This arm drives the swinging end of a robot's wrist. It takes the torque of a flat gear unit, 244 N m at peak in both directions, and hands it to an iron body below.

Take the gear's output face and axis as datum. The output has a 70 mm spigot and eight M6 threads on a 54 circle. Its fixed case lies behind: 86 mm across up to 4 mm behind the output face, and 110 mm across from 13 mm behind, with screw heads 5 mm high on a 98 circle. The cheek must swing clear of it all.

The iron body's seat faces the cheek 27 mm behind the output face. It has six M8 threads, at 23 mm either side and 0 across, 83 to 85 below the axis, and at 19 either side and 0, 66 to 67 below. Two 5 mm pins stand at ±27.5, 75 below. The body's underside, where the next gear sits, lies 97 below. A cover closes the outside, with four M4 screws: at 34 either side, 34 above the axis, and at 36 either side, 49 below. Dusty halls, frequent reversals, 400 a year.

The cheek hangs at the end of the arm, so it should be light, yet its screws must carry a reversing torque by friction. The eight M6 need 244 / (8 x 0.027 x 0.12) = 9.4 kN of clamping each. Only 3.8 mm of metal lies under their sunk heads, which is why I choose 7075-T6. At this volume it is milled from plate, on both sides.

The plate is 21 mm thick and follows two arcs, of 60 mm radius round the gear and 36 mm below. It ends flat, level with the iron body's underside. A recess 111 mm across and 8 mm deep clears the fixed case by 1 mm at its nose and by 5 mm over the screw heads. A 70 mm bore in its floor centres the cheek on the output.

A foot reaches 16 mm further back to the iron body. Six M8 screws pass through it, and two pins place it. These screws work harder than the M6: they sit only 18 mm on average from their own middle, so each needs 244 / (6 x 0.018 x 0.12) = 18.8 kN of clamping. Class 8.8 gives only about 17 kN, so they must be class 12.9, which gives 26 kN at 38 N m. The M6 must be class 12.9 too: 8.8 gives them only about 9 kN, which does not cover their 9.4, and 12.9 gives about 15 kN. Four M4 threads in the outer face hold the cover.

The part in CadQuery (millimetres):

```python
"""Drive cheek. The origin lies on the gear's axis, which is y, 69 mm behind the output face (at y = 69); z points up."""

from math import asin, cos, radians, sin, sqrt, tan
import cadquery as cq

PITCH = {3: 0.5, 4: 0.7, 5: 0.8, 6: 1, 8: 1.25, 10: 1.5, 12: 1.75, 16: 2, 20: 2.5}
CLEAR = {3: 3.4, 4: 4.5, 5: 5.5, 6: 6.6, 8: 9, 10: 11, 12: 13.5, 20: 22}
POINT = tan(radians(20))  # height of a 140 degree drill point over its radius
LEAD_IN = 0.5


def turn(section):
    """Revolves a half section (r, y) about the y axis."""
    return cq.Workplane("XY").polyline(section).close().revolve(360, (0, 0, 0), (0, 1, 0))


def drill(body, spots, y, way, d, depth, core, end):
    """Cuts blind threads or reamed seats at the spots (x, z) of the plane at y; way is the sign of the drill's travel along y."""
    r = d / 2
    section = [(0, 0), (r, 0), (r, depth), (core, depth), (core, end), (0, end + core * POINT)]
    tool = turn([(u, way * v) for u, v in section])
    for x, z in spots:
        body = body.cut(tool.translate((x, y, z)))
    return body


A5_OD, A5_OUT, A5_OUT_Z, A5_OUT_PCD = 110, 70, 23, 54
NOSE_FAR = 46
CROSS_Z = -70
A6_SEAT = -97
CHEEK_R = 60
CHEEK_TIP = 36
CHEEK_OUT = 79
SADDLE_Y = 42
WRIST_COVER_SPOTS = [(-34, 34), (34, 34), (-36, -49), (36, -49)]
SADDLE_SPOTS = [(-23, -85), (0, -83), (23, -85), (-19, -67), (0, -66), (19, -67)]
SADDLE_PINS = [(-27.5, -75), (27.5, -75)]
A5_FACE, DRIVE_CHEEK_IN = NOSE_FAR + A5_OUT_Z, 58
CHEEK_FOOT = [(-22, A6_SEAT), (22, A6_SEAT), (30, -88), (34.5, -75), (24, -59), (-24, -59), (-34.5, -75), (-30, -88)]

# The cheek is a band drawn tight round two discs, cut flat at the A6 seat
lean = asin((CHEEK_R - CHEEK_TIP) / -CROSS_Z)
top_x, top_z = CHEEK_R * cos(lean), -CHEEK_R * sin(lean)
tip_x, tip_z = CHEEK_TIP * cos(lean), CROSS_Z - CHEEK_TIP * sin(lean)
flat_x = sqrt(CHEEK_TIP**2 - (A6_SEAT - CROSS_Z) ** 2)
middle = (lean + asin((CROSS_Z - A6_SEAT) / CHEEK_TIP)) / 2
middle_x, middle_z = CHEEK_TIP * cos(middle), CROSS_Z - CHEEK_TIP * sin(middle)

cheek = (
    cq.Workplane("XZ", origin=(0, CHEEK_OUT, 0))
    .moveTo(-flat_x, A6_SEAT)
    .lineTo(flat_x, A6_SEAT)
    .threePointArc((middle_x, middle_z), (tip_x, tip_z))
    .lineTo(top_x, top_z)
    .threePointArc((0, CHEEK_R), (-top_x, top_z))
    .lineTo(-tip_x, tip_z)
    .threePointArc((-middle_x, middle_z), (-flat_x, A6_SEAT))
    .close()
    .extrude(CHEEK_OUT - DRIVE_CHEEK_IN)
)

foot = (
    cq.Workplane("XZ", origin=(0, DRIVE_CHEEK_IN, 0))
    .polyline(CHEEK_FOOT)
    .close()
    .extrude(DRIVE_CHEEK_IN - SADDLE_Y)
    .edges("|Y and (not <Z)")
    .fillet(5)
)
cheek = cheek.union(foot)

# Stepped seat of the A5 gear, with a lead-in at each mouth
seat_r, out_r, step_y = (A5_OD + 1) / 2, A5_OUT / 2, A5_FACE - 3
cheek = cheek.cut(
    turn(
        [
            (0, DRIVE_CHEEK_IN),
            (seat_r + LEAD_IN, DRIVE_CHEEK_IN),
            (seat_r, DRIVE_CHEEK_IN + LEAD_IN),
            (seat_r, step_y),
            (out_r + LEAD_IN, step_y),
            (out_r, step_y + LEAD_IN),
            (out_r, A5_FACE),
            (0, A5_FACE),
        ]
    )
)

# A5 output and swing body screws; this workplane's coordinates are (z, x)
outside = cq.Workplane("ZX", origin=(0, CHEEK_OUT, 0))
cheek = (
    cheek.copyWorkplane(outside)
    .polarArray(A5_OUT_PCD / 2, 0, 360, 8)
    .cboreHole(CLEAR[6], 11, 6.2)
)
cheek = (
    cheek.copyWorkplane(outside)
    .pushPoints([(z, x) for x, z in SADDLE_SPOTS])
    .cboreHole(CLEAR[8], 14, 8.5)
)

# Cover threads and pins
cheek = drill(cheek, WRIST_COVER_SPOTS, CHEEK_OUT, -1, 4, 9, 2 - PITCH[4] / 2, 9 + 2.5 * PITCH[4])
cheek = drill(cheek, SADDLE_PINS, SADDLE_Y, 1, 5.03, 9, 5.03 / 2 - 0.125, 9 + 2)

result = cheek
```
